Please design the leg on which a hot vacuum chamber stands in its cool cabinet. Each oven has four, so 4,800 a year.

Above, it is joined to the underside of a stainless brace, 40 wide, that runs across the oven. Below, it stands on a painted steel beam, 40 wide, that runs front to back. The gap between them is 27.5. An M6 bolt comes up through the beam, 25 behind the brace's centreline, into a square nut, 10 wide and 4.7 high, that sits on the leg.

The chamber reaches 250 °C and grows by 1.6 mm sideways and 0.6 mm lengthways between legs. The beam's slots allow for this: under three legs the bolt clamps a Ø9 spacer against the leg, which then slides.

With both loaded shelves drawn out by 160 mm, a front leg bears (33 × 71 + 23 × 228) / 320 × 9.81 = 233 N. As little heat as possible should pass down.

Two flat feet and a thin way for the heat between them: that is a Z, bent from one strip. I use 304 because it welds to the brace and conducts only about a third as well as mild steel.

The strip is 24 mm wide and 3 mm thick. From flat to flat the heat runs through 15.5 mm of straight web and two bends of 7.1 mm, 29.7 mm in all, so each leg passes about 0.016 × 72 × 100 / 29.7 = 3.9 W per 100 K of difference.

The flats of the two feet lie 9 mm apart lengthways, which bends the leg: 233 × 9 / (24 × 3² / 6) = 58 MPa. That is low enough for hot 304.

The lower foot is 29 mm long and has a round Ø6.6 hole. It needs no slot, as the beam has them, and the Ø9 spacer finds a full ring of steel to press on. The nut has room behind the web's bend.

The blank is laser-cut, bent and tumbled, and passivated with the chamber.

The part in FreeCAD (millimetres):

```python
"""Chamber mount. A narrow leg that passes little heat. One of the four is bolted fast; the others slide as the chamber grows. The origin is on the bolt's axis, on top of the beam; y points to the oven's front"""

import math
import FreeCAD as App
import Part
from FreeCAD import Vector

FOOT_H = 15
BASE_T = 2
DECK = FOOT_H + BASE_T
BEAM_H = 25
BEAM_TOP = DECK + BEAM_H
MID_Z = 270
CHAMBER_H = 345
WALL = 3
OUT_H = CHAMBER_H + 2 * WALL
FLOOR_Z = MID_Z - OUT_H / 2
BRACE_H = 25
MOUNT_W = 24
MOUNT_T = 3
MOUNT_TOE = 11
MOUNT_WEB = 18
MOUNT_REACH = 25
MOUNT_H = FLOOR_Z - BRACE_H - BEAM_TOP
CLEAR = {3: 3.4, 4: 4.5, 5: 5.5, 6: 6.6, 8: 9}


def folded(path, t, r=None):
    """Section of a sheet that lies to the left of the path, bent at each corner with the inside radius r."""
    r = r or t
    points = [Vector(0, y, z) for y, z in path]
    ways = [(b - a).normalize() for a, b in zip(points, points[1:])]
    lefts = [Vector(0, -way.z, way.y) for way in ways]
    others = [p + (a + b) * (t / (1 + a.dot(b))) for p, a, b in zip(points, lefts[:1] + lefts, lefts + lefts[-1:])]
    bends = [r + t if a.cross(b).x > 0 else r for a, b in zip(ways, ways[1:])]
    outline = points + others[::-1]
    radii = [0] + bends + [0, 0] + [2 * r + t - bend for bend in bends[::-1]] + [0]

    edges = []
    start = outline[0]
    for corner, following, radius in zip(outline[1:], outline[2:] + outline[:1], radii[1:]):
        a = (corner - start).normalize()
        b = (following - corner).normalize()
        if radius:
            half = a.getAngle(b) / 2
            begin = corner - a * (radius * math.tan(half))
            end = corner + b * (radius * math.tan(half))
            middle = corner + (b - a).normalize() * (radius * (1 / math.cos(half) - 1))
            edges.append(Part.LineSegment(start, begin).toShape())
            edges.append(Part.Arc(begin, middle, end).toShape())
            start = end
        else:
            edges.append(Part.LineSegment(start, corner).toShape())
            start = corner
    edges.append(Part.LineSegment(start, outline[0]).toShape())
    return Part.Face(Part.Wire(edges))


under = MOUNT_H - MOUNT_T
section = folded([(-MOUNT_TOE, 0), (MOUNT_WEB, 0), (MOUNT_WEB, under), (MOUNT_REACH + 12, under)], MOUNT_T)
mount = section.translated(Vector(-MOUNT_W / 2, 0, 0)).extrude(Vector(MOUNT_W, 0, 0))
mount = mount.cut(Part.makeCylinder(CLEAR[6] / 2, MOUNT_T))

result = mount
Part.show(result)
```
